- Holds a small folding arm on the yoke of a hip drive, and limits its swing.
- Measured from the hip axis, forward and up. The yoke's flat inner face has two M4 threads at 46, -21 and 36, -34.
- The arm pivots on an M5 screw at 41, -62, over a 1 mm washer. It is a 17 mm rod with a flat against the washer; the flat ends in a shoulder 9.5 mm from the pivot, which overhangs the bracket's outer face by 2.5 mm.
- Wanted swing: from about level to about 70° down, with firm ends.
- A hinge pin's end reaches 32 mm forward at a height of -44; stay clear of it.
- The arm holds an elastic cord, taken as 10 N at 48 mm from the pivot.
- Left and right sides, eight in all a year.

The cord's moment is only 10 N x 0.048 m = 0.5 N m, so this can be one flat plate: 4 mm 6061, laser-cut, tumbled and anodised black.

The outline does the stopping. The front edge runs upright, 9 mm ahead of the pivot, and the lower edge lies 9 mm from it too, turned by 65°. The arm's shoulder swings round the rounded nose between them and lands on one edge or the other. Its half millimetre of play lets it go about 4.5° past each, so the arm moves from 4.5° above level to 69.5° below. No extra pin is needed.

The rear edge steps forward to 33 mm beside the hinge pin. All holes are plain, 4.5 and 5.5 mm, so the plate turned over serves the other side.

The model, in FreeCAD:

```python
"""Arm bracket."""

import math
import FreeCAD as App
import Part
from FreeCAD import Vector

CLEAR = {2: 2.4, 2.5: 2.9, 3: 3.4, 4: 4.5, 5: 5.5}
YOKE_CORNER = 1.5
ARM_PIVOT = (41, -62)
ARM_SWING = 65
BRACKET_T, BRACKET_R, ARM_SCREWS = 4, 9, [(46, -21), (36, -34)]
BRACKET_TOP = [(33, -39, 3), (30, -35, 3), (30, -30, 3), (42, -16, 3), (51, -16, 3), (51, -26, 3), (45, -38, 12)]


def polar(r, angle):
    return r * math.cos(math.radians(angle)), r * math.sin(math.radians(angle))


def outline(corners):
    """A face from its corners (x, y); a third number is that corner's radius."""
    points = [Vector(c[0], c[1], 0) for c in corners]
    arcs = []
    for i, (x, y, radius) in enumerate(corners):
        p = points[i]
        u = (points[i - 1] - p).normalize()
        v = (points[(i + 1) % len(points)] - p).normalize()
        half = u.getAngle(v) / 2
        tangent = radius / math.tan(half)
        middle = (u + v).normalize() * (radius / math.sin(half) - radius)
        arcs.append((p + u * tangent, p + middle, p + v * tangent))
    edges = []
    for arc, following in zip(arcs, arcs[1:] + arcs[:1]):
        edges.append(Part.Arc(*arc).toShape())
        edges.append(Part.LineSegment(arc[2], following[0]).toShape())
    return Part.Face(Part.Wire(edges))


def arm_bracket_face():
    """Its front edge and its lower edge stop the arm's shoulder."""
    (x, y), (c, s), rear = ARM_PIVOT, polar(1, ARM_SWING), BRACKET_TOP[0][0]
    nose = (x + BRACKET_R, y - BRACKET_R * math.tan(math.radians(ARM_SWING / 2)), BRACKET_R)
    heel = (rear, y - (BRACKET_R + (x - rear) * c) / s, YOKE_CORNER)
    return outline([*BRACKET_TOP, (x + BRACKET_R, y + BRACKET_R, BRACKET_R), nose, heel])


bracket = arm_bracket_face().extrude(Vector(0, 0, BRACKET_T))
for x, y in ARM_SCREWS:
    bracket = bracket.cut(Part.makeCylinder(CLEAR[4] / 2, BRACKET_T + 2, Vector(x, y, -1)))
bracket = bracket.cut(Part.makeCylinder(CLEAR[5] / 2, BRACKET_T + 2, Vector(*ARM_PIVOT, -1)))

result = bracket
Part.show(result)
```
